Four flat accents frame the electronics module on the back of a white knit glove. The customer wants them black and longer than they are wide, lying along the hand. Forty are needed a year.

They sit toward the sides of the hand, where the cloth bends round at about 22 mm radius across the hand and is straight along it. They bear no load and hold nothing.

What matters:
- they stay on the cloth through hand washing;
- nothing catches on them when the hand slides into a bag or along a desk;
- they stand no more than 3 mm above the cloth.

Since nothing loads the part, its shape follows from the bond and from snagging. It is PA12, printed from powder and dyed black, with no tooling to pay off over forty pieces.

I make it 13 × 6 mm with the long side along the hand, where the cloth is straight. The underside is hollowed to 22 mm radius about that long axis, so the glue line is even. Across the 6 mm width the hollow is only 0.2 mm deep; with the 13 mm side across the hand it would have to be 1 mm.

It stands 2 mm high. The corners are rounded at 2.5 mm in plan, so no sharp corner starts to peel, and the top edge at 1.2 mm, so cloth rides over it.

The model, in OpenSCAD:

```openscad
// Tab.

$fn = 96;

TAB_L = 13;
TAB_W = 6;
TAB_H = 2;
TAB_CORNER = 2.5;
TAB_EDGE = 1.2;
SEAT_R = 22;  // hollow under what is bonded to the cloth
POD_L = 19;

// Hollows the underside to the cloth's curve.
module hollow_seat() {
    difference() {
        children();
        translate([0, 0, -SEAT_R])
            rotate([90, 0, 0])
                cylinder(r = SEAT_R, h = 2 * POD_L, center = true, $fn = 384);
    }
}

// Round post with its top edge filleted, from z = -1 up to TAB_H.
module corner_post() {
    steps = $fn / 4;
    rotate_extrude()
        polygon(concat(
            [[0, -1], [TAB_CORNER, -1]],
            [for (i = [0:steps])
                let (a = 90 * i / steps)
                [TAB_CORNER - TAB_EDGE + TAB_EDGE * cos(a),
                 TAB_H - TAB_EDGE + TAB_EDGE * sin(a)]],
            [[0, TAB_H]]
        ));
}

module tab() {
    hollow_seat()
        hull()
            for (x = [-1, 1], y = [-1, 1])
                translate([x * (TAB_W / 2 - TAB_CORNER), y * (TAB_L / 2 - TAB_CORNER), 0])
                    corner_post();
}

tab();
```
